A bevel pinion runs in a flanged cartridge that drops into a gear housing, and its depth has to be adjusted at assembly so that the teeth mesh correctly. This part goes between the cartridge's flange, 94 mm across, and the housing's machined face round a 66 mm bore. Six M5 screws on a 40 mm radius, evenly spaced, clamp the flange down. The pinion's thrust, up to about 9 kN, changes direction with the drive, and the joint runs in gear oil. One is fitted to each of 300 gearboxes a year.

A full ring supports the flange all round; loose washers at the screws would let it bend between them. The outside matches the flange at 94 mm. The bore is 67 mm, so the ring stands 0.5 mm clear of the 66 mm hole all round when its screw holes lie over the housing's. It is loose until the screws are in, so the fitter lines the holes up first; a ring that has slipped further can catch the cartridge on its way in.

The nominal thickness is 0.5 mm. Starting from there, the fitter can swap to a thinner or a thicker ring and move the pinion either way. The rings are therefore cut as a set of thicknesses.

Six 5.5 mm holes let the M5 screws through and hold the ring in place. About 3270 mm² of face is left. The screws, at some 7 kN each, and the thrust of 9 kN press it with 51 kN at most, or 16 MPa on average. That is far under the 200 MPa or so at which the steel yields, so it doesn't settle. Stainless 304 shim stock comes rolled to close thickness, and laser cutting needs no die for so few pieces.

The model, in CadQuery:

```python
"""Pinion shim."""

import math
import cadquery as cq

CLEAR = {3: 3.4, 4: 4.5, 5: 5.5, 6: 6.6, 8: 9, 10: 11, 12: 13.5, 16: 17.5, 20: 22}


def sin(degrees):
    return math.sin(math.radians(degrees))


def cos(degrees):
    return math.cos(math.radians(degrees))


def ring_of(radius, angles, x=0, y=0):
    return [(x + radius * cos(a), y + radius * sin(a)) for a in angles]


NECK_BORE = 66
PINION_SHIM = 0.5
RETAINER_D = 94
RETAINER_SCREWS = ring_of(40, range(30, 360, 60))


result = (
    cq.Workplane("XY")
    .circle(RETAINER_D / 2)
    .circle((NECK_BORE + 1) / 2)
    .pushPoints(RETAINER_SCREWS)
    .circle(CLEAR[5] / 2)
    .extrude(PINION_SHIM)
)
```
